A sprung jaw under a laser engraver's table slides on two rods. Each end of those rods needs a support beneath the table, and one design should serve both ends.

Datum: the table's underside and the support's face toward the jaw, at the middle of its width.

- The table is 2 mm aluminium 5052 sheet. At the clamp's end an opening 200 mm long lies beside the support, and its edge needs stiffening.
- Rods of 5 mm pass through at x = ±80, 9.5 below the table. They must go in easily after the supports are fixed.
- At one end a spring of 9 mm outside diameter presses on the face round each rod, with up to 10 N.
- At the other end the face is the fixed half of the clamp.
- A finger reaches down at the middle there: keep a space free that is 22 wide, runs 14 back from the face, away from the jaw, and is 10 deep.
- The cabinet floor is 50 below the table.
- 2,400 a year.

An angle suits all of this: one leg lies flat under the table to be welded, the other hangs down as clamp face, rod support and rib. I fold it from 2 mm 5052, the table's own alloy, so the weld is simple and nothing corrodes between them.

It is 200 long, like the opening. The hanging leg is 16 deep. The fold's rounding ends 4 below the table, and the spring covers 5 to 14, so it sits wholly on flat metal. The upper leg is 22 wide.

The rod holes are 5.5, which gives 0.5 of play for weld distortion. They are drilled after folding: their edge is only 2.75 from the bend, close enough for the fold to pull a laser-cut hole out of round.

A notch 22 wide and 10 deep clears the finger and leaves 6 mm of the leg below it. The spring end gets the same notch without needing it, which keeps a single part.

The model, in FreeCAD:

```python
"""Vice end."""

import math
import FreeCAD as App
import Part
from FreeCAD import Vector

STEEL = 2  # thickness of the sheet, which is aluminium here
VICE_W = 200
VICE_ROD_D = 5
VICE_ROD_X = 80
VICE_ROD_Z = -9.5
FINGER, VICE_FLANGE = (22, 14, 10), 22  # width, reach and depth of the notch to get behind the middle of the shut jaw
VICE_END_HOLE = VICE_ROD_D + 0.5


def strip(t, flange, height, r):
    """Section of a bent sheet in y-z, t thick, with its outer corner at the origin. The inside radius is r."""
    bend = r + t  # outside radius, and distance of the bend's axis from both outer sides

    def point(y, z):
        return Vector(0, y, z)

    def arc(start, radius, end):
        middle = point(-bend * -1 - radius * math.sqrt(0.5), -bend + radius * math.sqrt(0.5))
        return Part.Arc(start, middle, end).toShape()

    def line(start, end):
        return Part.LineSegment(start, end).toShape()

    return Part.Face(Part.Wire([
        line(point(flange, 0), point(bend, 0)),
        arc(point(bend, 0), bend, point(0, -bend)),
        line(point(0, -bend), point(0, -height)),
        line(point(0, -height), point(t, -height)),
        line(point(t, -height), point(t, -bend)),
        arc(point(t, -bend), r, point(bend, -t)),
        line(point(bend, -t), point(flange, -t)),
        line(point(flange, -t), point(flange, 0)),
    ]))


section = strip(STEEL, VICE_FLANGE, 16, STEEL)
section.translate(Vector(-VICE_W / 2, 0, 0))
end = section.extrude(Vector(VICE_W, 0, 0))
end = end.cut(Part.makeBox(FINGER[0], 2 * FINGER[1], FINGER[2], Vector(-FINGER[0] / 2, -FINGER[1], -FINGER[2])))
for side in (-1, 1):
    end = end.cut(Part.makeCylinder(VICE_END_HOLE / 2, STEEL, Vector(side * VICE_ROD_X, 0, VICE_ROD_Z), Vector(0, 1, 0)))

result = end.removeSplitter()
Part.show(result)
```
